Water must not get into a solar connector along its cable, nor round the gland. One soft part has to stop both ways and pass the grip on to the jacket. Datum: the nut's seat, measuring backwards.
- Housing recess: 10.2 mm across, floor at 6.5 mm, open at the back.
- Clamping ring: its front face ends up at 8.9 mm. Its bore is 8.7 mm across at 11.2 mm and 8.0 at its finger tips, 20.5 mm back. The tips then close by 0.35 mm a side.
- Cable: 6.1 mm outside, smooth jacket, threaded through by hand before clamping.
- IP65, -40 to 110 °C outdoors, 50 N cable pull.
- Quantity: 1.6 million a year.

Two leak paths call for two squeezed zones. A 3 mm shoulder fills the recess and is pressed to 2.4 mm by the ring, which seals against the housing. A sleeve runs back to the finger tips and seals on the jacket.

Silicone stays soft at -40 °C and springs back after long heat. The 5.6 mm bore is 0.5 under the cable, so it already hugs the jacket before clamping. The outside tapers from 8.7 to 8.3 mm to enter the ring. With the fingers closed, the rubber has 1.3 mm of room at their roots and 0.6 at their tips. It is squeezed lightly at first and to about half at the end, which grips well but is hard on the rubber there; ageing is to be tested.

I compression mould it and part the tool at the shoulder's face, so no flash line crosses the bore.

The model, in build123d:

```python
"""Gland seal."""

from build123d import *

PLAY = 0.1
RECESS_D = 10.2
RECESS_FLOOR = -6.5
FINGER_END = -20.5
SEAL_D, SEAL_SMALL_D, SEAL_BORE, SHOULDER_T = 8.7, 8.3, 5.6, 3


def turned(points, mode=Mode.ADD):
    """Revolves an outline about z in the part being built; a point is (diameter, z) or (diameter, z, corner radius)."""
    outline = Face(Wire.make_polygon([(d / 2, z) for d, z, *_ in points]))
    for d, z, radius in (p for p in points if len(p) == 3):
        outline = outline.fillet_2d(radius, outline.vertices().sort_by_distance((d / 2, z))[:1])
    revolve(Plane.XZ * outline, Axis.Z, mode=mode)


shoulder = RECESS_FLOOR - SHOULDER_T
with BuildPart() as seal:
    turned([(SEAL_BORE + PLAY, RECESS_FLOOR), (RECESS_D, RECESS_FLOOR), (RECESS_D - PLAY, shoulder), (SEAL_D, shoulder),
            (SEAL_SMALL_D, FINGER_END), (SEAL_BORE, FINGER_END)])

result = seal.part
```
